A robot arm keeps its tool level with two rods in series, one along each arm link. Where they meet, at the elbow, a lever must pass the moment from one to the other while the links swing past it. The lever itself never tilts.

Datum: elbow axis, angles up from the forward horizontal. It turns on a flanged ball bearing, 12 mm outside and 3.5 mm wide, of which the flange is 0.8. One rod pivots 27 mm out at 145°, the other 24 mm out at 54°. Both pivots are M3 screws from the flange's side, which reach 3 mm past the lever's near face. On the far side a forearm plate passes 4 mm from that face.

The tool's moment is at most 0.33 N·m, or about 21 N in a rod. Dry indoor use, 600 a year.

Two arms on one boss make a flat V, cut by laser from 3 mm 6061-T6. The bearing's seat is reamed and both pivots are tapped in one jig, because the distances between these three centres are what keeps the tool level.

At 3 mm the plate holds the bearing's whole 2.7 mm body, gives the pivot screws six turns without letting them stick out, and leaves 1 mm to the passing forearm plate.

The boss has a 9 mm radius, 3 mm of metal round the bearing. Each arm tapers with straight flanks to a 4.7 mm radius at its pivot. The load hardly matters: 21 N at 18 mm from the boss's edge, on a section about 15 mm deep, is 3 MPa. The corner between the arms is rounded to 6 mm. The bearing's seat is 0.01 mm under size, with a lead-in on the flange's side.

The part in build123d (millimetres):

```python
"""Rocker: the lever at the elbow. The elbow axis is Z, with X forward and Y up; Z points to the arm's right, where the bearing's flange lies, and z = 0 is the far face."""

import math
from build123d import *

def polar(r, angle, about=(0, 0)):
    return (about[0] + r * math.cos(math.radians(angle)), about[1] + r * math.sin(math.radians(angle)))


ANCHOR_R, ANCHOR_ANGLE = 27, 145  # first levelling parallelogram
LEVER_R, LEVER_ANGLE = 24, 54  # second levelling parallelogram
LINK_T = 3
M3 = 3
LEAD = 0.3  # lead-in chamfer
SEAT = 0.01  # a bearing's seat is reamed this much under (N7), as more would close the raceway; the ring goes in with retaining compound, up to its flange
ROCKER_BEARING = (8, 12, 3.5, 13.6, 0.8)  # MF128ZZ
ANCHOR_PIVOT = polar(ANCHOR_R, ANCHOR_ANGLE)
EYE_R = 4.7  # round a tapped pivot
ROCKER_BOSS_R = 9
LEVER_PIVOT = polar(LEVER_R, LEVER_ANGLE)


def web(a, ra, b, rb):
    """Two round ends and the straight flanks that touch both."""
    way = math.degrees(math.atan2(b[1] - a[1], b[0] - a[0]))
    flank = math.degrees(math.acos((ra - rb) / math.dist(a, b)))
    with BuildSketch() as face:
        with BuildLine():
            ThreePointArc(polar(ra, way + flank, a), polar(ra, way + 180, a), polar(ra, way - flank, a))
            Line(polar(ra, way - flank, a), polar(rb, way - flank, b))
            ThreePointArc(polar(rb, way - flank, b), polar(rb, way, b), polar(rb, way + flank, b))
            Line(polar(rb, way + flank, b), polar(ra, way + flank, a))
        make_face()
    return face.sketch


def kinks(sketch):
    """The corners of a sketch's outline that are still sharp."""
    edges = sketch.faces()[0].outer_wire().edges()
    found = []
    for v in sketch.vertices():
        ways = [e % end for e in edges for end in (0, 1) if (e @ end - Vector(v)).length < 1e-4]
        if len(ways) == 2 and ways[0].cross(ways[1]).length > 0.02:
            found.append(v)
    return found


def holes(spots, d):
    with Locations(*spots):
        Hole(d / 2)


def seats(spots, d, top):
    """Reamed bores with a lead-in on the face at z = top."""
    with Locations(*[(*s, top) for s in spots]):
        CounterSinkHole(d / 2, d / 2 + LEAD, counter_sink_angle=90)


with BuildPart() as rocker:
    with BuildSketch() as outline:
        add(web((0, 0), ROCKER_BOSS_R, ANCHOR_PIVOT, EYE_R))
        add(web((0, 0), ROCKER_BOSS_R, LEVER_PIVOT, EYE_R))
        fillet(kinks(outline.sketch_local), 6)
    extrude(amount=LINK_T)
    seats([(0, 0)], ROCKER_BEARING[1] - SEAT, LINK_T)
    holes([ANCHOR_PIVOT, LEVER_PIVOT], M3)

result = rocker.part
```
